This is one of two upright walls of a lifting robot's welded chassis, and it carries a front and a rear wheel drive. With x rearward from the front axle and z up from the floor, the drives seat at x 0 and 700, z 101.5 (pilot 75.9 mm, four M5 on a 90 mm circle at 45°). Its inner face meets 30 × 50 tubes at x −93 and 261 (z 50 to 100), a tie bar at x 274, z 218, a 15 × 50 duct from x 240 to 745 with its top at z 198, and a gusset at x 637.5 from z 47 up. It stands on 25 mm tubes at x 310 and 625, tops at z 72. Servo drives need M3 at x 85 and 195, z 140 and 206; a panel needs M4 at (120, 66) and (222, 238). Each rear wheel lifts with 0.9 kN. Keep 40 mm off the floor; 200 a year.

Everything this wall holds lies in one plane, so it is a flat 4 mm S355 plate: laser-cut, then drilled and tapped for the small threads, and painted with the weldment.

In front it is deep, up to z 248, to reach the tie bar and the upper servo screws. Behind x 278 it becomes a rail from z 72 to 198, standing on the foot tubes. The rear wheel bends that rail at its root: 0.9 kN × 422 mm / 10,600 mm³ = 36 MPa. Twist is left to the duct and the gusset.

At the rear drive the plate drops again to z 46. That lobe starts exactly at x 637.5, so the gusset can be welded over its whole height and no notch lies at the weld's end.

The drive holes are 76.2 mm, 0.3 over the pilot. Four windows and a row of eight slanted slots are cut in the same pass; the slots lie near the rail's mid-height, where bending stress is low.

The part in build123d (millimetres):

```python
"""Side frame, drawn lying flat: x runs rearward from the front axle, y is the height over the floor (the brief's z), and z runs through the plate."""

import math
from build123d import *

WHEEL_D = 203
AXLE_Z = WHEEL_D / 2
WHEELBASE = 700
PITCH = {3: 0.5, 4: 0.7, 5: 0.8, 6: 1, 8: 1.25, 10: 1.5, 12: 1.75}
CLEAR = {3: 3.4, 4: 4.5, 5: 5.5, 6: 6.6, 8: 9}
DRIVE_D = 76
DRIVE_PCD = 90
FRAME_T, FRAME_Z, FRAME_FRONT, FRAME_REAR = 4, 50, -108, 765
RAIL_X, RAIL_LOW, RAIL_TOP = 280, 72, 198
SLOT_X, SLOT_Z, SLOT_PITCH, SLOTS, SLOT_L, SLOT_W, SLOT_ANGLE = 342, 121, 23, 8, 46, 8, 58
RAIL_HOLES, RAIL_HOLE_D = [(312, 112), (420, 174)], 5
FOOT, FOOT_X = (25, 25, 2, 4), (310, 625)
GUSSET_X = FOOT_X[1] + FOOT[0] / 2
PANEL_SCREWS = [(120, 66), (222, 238)]  # side panels'
FRAME_WINDOWS = [(-96, -54, 118, 178), (60, 110, 62, 104), (130, 236, 62, 104), (216, 256, 116, 192)]
SERVO_X = 140
SERVO_Z = (140, 206)
SERVO_EARS = 110


def sin(a):
    return math.sin(math.radians(a))


def cos(a):
    return math.cos(math.radians(a))


UP = (0, 0, 1)
DOWN = (0, 0, -1)
SIDES = (-1, 1)


def circle_of(pcd, count, start=0):
    return [(pcd / 2 * cos(start + 360 * k / count), pcd / 2 * sin(start + 360 * k / count)) for k in range(count)]


def outline(corners):
    """A face from corners (x, y), or (x, y, radius) where it is rounded."""
    face = Face(Wire.make_polygon([c[:2] for c in corners]))
    face = face if face.normal_at().Z > 0 else Face(Wire.make_polygon([c[:2] for c in corners[::-1]]))
    for c in corners:
        if len(c) > 2:
            face = face.fillet_2d(c[2], [face.vertices().sort_by_distance(c[:2])[0]])
    return face


def hole(at, along, d, depth, **more):
    """more: tap (a thread of diameter d), blind, sink (countersink's diameter), ream."""
    return dict(at=tuple(at), along=tuple(along), d=d, depth=depth, **more)


def drills(holes):
    """What those holes take away. A blind thread's core hole runs three pitches further."""
    cutters = []
    for h in holes:
        r, deep = h["d"] / 2, h["depth"]
        line = [(0, -1), (h["sink"] / 2, -1), (h["sink"] / 2, 0), (r, h["sink"] / 2 - r)] if h.get("sink") else [(0, -1), (r, -1)]
        line.append((r, deep))
        if h.get("blind") and h.get("tap"):
            r, deep = r - PITCH[h["d"]] / 2, deep + 3 * PITCH[h["d"]]
            line += [(r, h["depth"]), (r, deep)]
        line.append((0, deep + 0.6 * r * bool(h.get("blind"))))
        cutters.append(Plane(h["at"], z_dir=h["along"]).location * Solid.revolve(Plane.XZ * outline(line), 360, Axis.Z))
    return cutters


def pierced(corners, holes=(), slots=(), windows=()):
    """A flat with round holes (x, y, d), slots (x, y, length between centres, width, angle) and windows."""
    with BuildSketch() as flat:
        add(outline(corners))
        for x, y, d in holes:
            with Locations((x, y)):
                Circle(d / 2, mode=Mode.SUBTRACT)
        for x, y, long, wide, angle in slots:
            with Locations((x, y)):
                SlotCenterToCenter(long, wide, rotation=angle, mode=Mode.SUBTRACT)
        for window in windows:
            add(outline(window), mode=Mode.SUBTRACT)
    return flat.sketch


def oblong(x0, x1, y0, y1, r):
    return [(x0, y0, r), (x1, y0, r), (x1, y1, r), (x0, y1, r)]


SERVO_SCREWS = [(SERVO_X + s * SERVO_EARS / 2, z) for z in SERVO_Z for s in SIDES]
SIDE_FRAME_HOLES = [hole((x, z, FRAME_T), DOWN, d, FRAME_T, tap=True) for d, screws in ((3, SERVO_SCREWS), (4, PANEL_SCREWS)) for x, z in screws]


def side_frame_flat():
    # The rear lobe starts at the foot tube, so that the gusset is welded to it over its whole height
    corners = [(FRAME_FRONT, FRAME_Z, 3), (-62, FRAME_Z, 10), (-45, 46, 10), (45, 46, 10), (62, FRAME_Z, 10), (RAIL_X - 2, FRAME_Z, 3), (RAIL_X - 2, RAIL_LOW, 3), (GUSSET_X, RAIL_LOW, 3), (GUSSET_X, 46, 3),
               (745, 46, 10), (FRAME_REAR, 78, 10), (FRAME_REAR, RAIL_TOP, 10), (RAIL_X - 2, RAIL_TOP, 3), (RAIL_X - 2, 236, 3), (266, 248, 5), (70, 248, 10), (46, 219, 20),
               (-14, 219, 10), (-38, 195, 20), (FRAME_FRONT, 195, 20)]
    holes = [(axle + x, AXLE_Z + z, d) for axle in (0, WHEELBASE) for x, z, d in [(0, 0, DRIVE_D + 0.2), *((x, z, CLEAR[5]) for x, z in circle_of(DRIVE_PCD, 4, 45))]]
    holes += [(x, z, RAIL_HOLE_D) for x, z in RAIL_HOLES]
    return pierced(corners, holes, [(SLOT_X + k * SLOT_PITCH, SLOT_Z, SLOT_L - SLOT_W, SLOT_W, SLOT_ANGLE) for k in range(SLOTS)], [oblong(*window, 10) for window in FRAME_WINDOWS])


flat = side_frame_flat()
t = FRAME_T
holes = SIDE_FRAME_HOLES

with BuildPart() as piece:
    extrude(flat, t, dir=UP)
    if holes:
        add(drills(holes), mode=Mode.SUBTRACT)

result = piece.part
```
